Behind the grinding wheel of a wafer grinder, a wall must send spray back into the tray and keep it out of the exhaust duct, a 96 mm opening in the hood's rear sheet, 60 mm left of the machine's middle and 635 mm above the deck. With x from that middle, y toward the rear and heights from the deck, the tray's rim lies at height 0 from y 332 to 368, with screws M5 at x ±170, y 347, and its left wall stands at x −532; on the right a splash wall ends in a flange, its rear face at y 355 from x 196 to 246, with holes for M5 at x 234 and heights 137, 487 and 837. The hood's rear sheet is at y 398 and its top rail starts at height 945; air must still reach the duct, all of it is wet, and 40 are wanted a year.

Air and spray have to part here, so the wall closes the direct way to the duct and leaves the air to go round its top and left edge. It is 937 mm high, 254 mm above the top of the duct's opening, and drops would have to rise over it or turn round its left edge.

At the bottom a foot is folded forward by 25.5 mm. It covers the tray's rim as far as the tray's wall, so the water that runs down drips into the tray and not onto the joint. The foot shares the tray's two rear screws. On the right the sheet laps the splash wall's flange by 48 mm and is held by three screws, which closes that side without a seal.

The free left edge has a 20 mm flange, also forward: it stiffens the tall edge and turns back water that creeps along the sheet. Two folds in 1.5 mm stainless 304 make the whole part, and it is powder coated.

The model, in build123d:

```python
"""Liner. x counts from the machine's middle and y is the height over the deck; z points to the machine's front, from the sheet's rear face at the machine's y 356.5."""

from build123d import *

FOOT_H = 125
CABINET_H = 800
DECK_Z = FOOT_H + CABINET_H  # where the hood meets the cabinet; heights on the walls count from here
SHEET, THIN = 2, 1.5  # walls; doors, panels and covers. The inside bend radius is one thickness
EDGE_FLANGE = 20
COLUMN_X = 246
TRAY_X = 532
TRAY_Y = 332
TRAY_SCREWS, TRAY_SCREW_Y = (-170, 170), 347
SPLASH_Z = 962
SPLASH_W = 710
LINER_H, LINER_SCREWS, LINER_SCREW_OFF = 900, (100, 450, 800), 12  # heights on the splash wall
CLEAR = {3: 3.4, 4: 4.5, 5: 5.5, 6: 6.6, 8: 9, 10: 11, 12: 13.5, 16: 17.5}  # ISO 273
DOWN = (Align.CENTER, Align.CENTER, Align.MAX)
NX = (-1, 0, 0)
NY = (0, -1, 0)
PZ = (0, 0, 1)
NZ = (0, 0, -1)


def on(points, way=PZ):
    """Places on a face, their z pointing out of it."""
    return [Location(Plane(point, z_dir=way)) for point in points]


def block(xs, ys, zs, mode=Mode.ADD):
    with Locations((sum(xs) / 2, sum(ys) / 2, sum(zs) / 2)):
        Box(*(abs(b - a) for a, b in (xs, ys, zs)), mode=mode)


def drilled(points, way, diameter, depth, point=False):
    """Holes into the face that looks toward way; a blind one ends in the drill's point."""
    with Locations(*on(points, way)):
        Cylinder(diameter / 2, depth, align=DOWN, mode=Mode.SUBTRACT)
        if point:
            with Locations((0, 0, -depth)):
                Cone(0, diameter / 2, 0.3 * diameter, align=DOWN, mode=Mode.SUBTRACT)


def profile(points, plane=Plane.XZ):
    with BuildSketch(plane) as outline:
        with BuildLine():
            Polyline(*points, close=True)
        make_face()
    return outline.sketch


def folded_section(points, thickness, plane, bend=1):
    """Section of a folded strip along its middle line; bend: the inside radius in thicknesses."""
    line = [Vector(*point) for point in points]
    ways = [(b - a).normalized() for a, b in zip(line, line[1:])]
    sides, radii = {1: [], -1: []}, []
    for point, before, after in zip(line, [ways[0], *ways], [*ways, ways[-1]]):
        shift = Vector(0, 0, 1).cross(before + after) * (thickness / 2 / (1 + before.dot(after)))
        for side, corners in sides.items():
            corners.append(point + shift * side)
            if abs(turn := before.cross(after).Z * side) > 1e-6:
                radii.append((corners[-1], thickness * (bend if turn > 0 else bend + 1)))
    with BuildSketch(plane) as section:
        with BuildLine():
            Polyline(*sides[-1], *sides[1][::-1], close=True)
        make_face()
        for corner, radius in radii:
            fillet(section.vertices().sort_by_distance(corner)[0], radius)
    return section.sketch


def fold(middle, out, length, depth, t, way=-1, grow=0, mitre=False, lip=0):
    """A flange on a sheet that lies between z = 0 and way * t. middle: on its outer face; out: where that face looks.
    grow widens it past the bend to close a corner; lip is a second fold, outward, or inward if it is negative."""
    frame = Plane((*middle, 0), x_dir=out, z_dir=Vector(out).cross(Vector(0, 0, way)))
    line = [(-2 * t - 1, t / 2), (-t / 2, t / 2)] + ([(-t / 2, depth - t / 2), (lip, depth - t / 2)] if lip else [(-t / 2, 2 * t + 1)])
    extrude(folded_section(line, t, frame), length / 2, both=True)
    root, end = length / 2 + grow, depth - 2 * t if lip else depth
    tip = root - (depth - 2 * t - 1) * mitre
    leg = [(-root, 2 * t + 1), (root, 2 * t + 1), (tip, end), (-tip, end)]
    extrude(profile(leg, Plane(frame.origin, x_dir=frame.z_dir, z_dir=-frame.x_dir)), t, dir=-frame.x_dir)


t, high, right = THIN, SPLASH_Z + LINER_H - DECK_Z, COLUMN_X - SHEET
with BuildPart() as liner:  # it drains into the tray and keeps spray from the exhaust
    block((2 * t - TRAY_X, right), (2 * t, high), (0, t))
    fold(((right - TRAY_X) / 2 + t + 0.5, 0), NY, right + TRAY_X - 2 * t - 1, SPLASH_W / 2 + t - TRAY_Y + 1, t, 1)
    fold((-TRAY_X, high / 2 + t + 0.5), NX, high - 2 * t - 1, EDGE_FLANGE, t, 1)
    drilled([(x, 0, SPLASH_W / 2 + t - TRAY_SCREW_Y) for x in TRAY_SCREWS], NY, CLEAR[5], t)
    drilled([(COLUMN_X - LINER_SCREW_OFF, SPLASH_Z - DECK_Z + y, 0) for y in LINER_SCREWS], NZ, CLEAR[5], t)

result = liner.part
```
